- Holds a small spring-applied brake above a motor's belt pulley, so that a vertical axis stays up without power.
- Datum: the motor shaft's axis, and the tops of two posts on which the part rests.
- Posts: 8 in diameter, on opposite sides at x = ±33.3; M4 screws go down through them.
- Brake, on top: housing 39 in diameter, bore 14, three M3 threads 5 deep on a 33 mm circle, one of them at right angles to the line of the posts. Its screws come from below.
- Shaft: 8 in diameter, passing through.
- Pulley: 22 across, its top 2 below the posts' tops.
- Holding torque 0.32 N·m. Clean, dry, under a cover. 300 a year.

Only torque has to pass from the brake to the posts: 0.32 N·m over 66.7 mm is about 5 N at each screw. A flat plate does that, so I laser cut it from 2.28 mm steel, with no bend, then tumble and zinc plate it.

The outline is a rhombus with rounded corners, about 79 × 44 mm. It is wide in the middle, where it backs the whole 39 mm housing, and narrows to a 6 mm radius round each post screw.

The central hole is 14 mm, the same as the brake's bore, so the shaft runs free. Three 3.4 mm holes take M3 × 6 screws from below, which enter the brake by 3.7 mm of its 5. Their heads sit outside the pulley's rim and do not rub.

CAD program (FreeCAD, mm):

```python
"""Brake plate, about the shaft's axis. The brake sits on it at z = 0; the posts' tops are at z = -2.28."""

import math
import FreeCAD as App
import Part
from FreeCAD import Vector


def both(half, middle=0):
    return (middle - half, middle + half)


def grid(across, along):
    return [(a, b) for a in across for b in along]


RETAINER_T = 2.28
CLEAR = {3: 3.4, 4: 4.5, 5: 5.5, 6: 6.6, 8: 9.0, 10: 11.0}
MOTOR_HOLES = grid(both(23.57), both(23.57))  # NEMA 23
BRAKE_BORE = 14
BRAKE_PCD = 33
ORIGIN = [(0, 0)]


def drill(shape, points, d, depth):
    return shape.cut([Part.makeCylinder(d / 2, depth, Vector(x, y, -depth)) for x, y in points])


def prism(span, corners):
    """An outline of corners (x, y, radius), extruded along z."""
    points = [Vector(x, y, span[0]) for x, y, radius in corners]
    outline = Part.makePolygon(points + points[:1])
    solid = Part.Face(outline).extrude(Vector(0, 0, span[1] - span[0]))
    for x, y, radius in corners:
        middle = Vector(x, y, (span[0] + span[1]) / 2)
        edges = [e for e in solid.Edges if e.CenterOfMass.distanceToPoint(middle) < 0.001]
        solid = solid.makeFillet(radius, edges)
    return solid


BRAKE_SCREWS = [
    (BRAKE_PCD / 2 * math.cos(math.radians(a)), BRAKE_PCD / 2 * math.sin(math.radians(a)))
    for a in (90, 210, 330)
]

plate = prism((-RETAINER_T, 0), [(46, 0, 6), (0, 25, 20), (-46, 0, 6), (0, -25, 20)])
plate = drill(plate, ORIGIN, BRAKE_BORE, RETAINER_T)
plate = drill(plate, BRAKE_SCREWS, CLEAR[3], RETAINER_T)
plate = drill(plate, grid(both(math.hypot(*MOTOR_HOLES[0])), (0,)), CLEAR[4], RETAINER_T)

result = plate
Part.show(result)
```
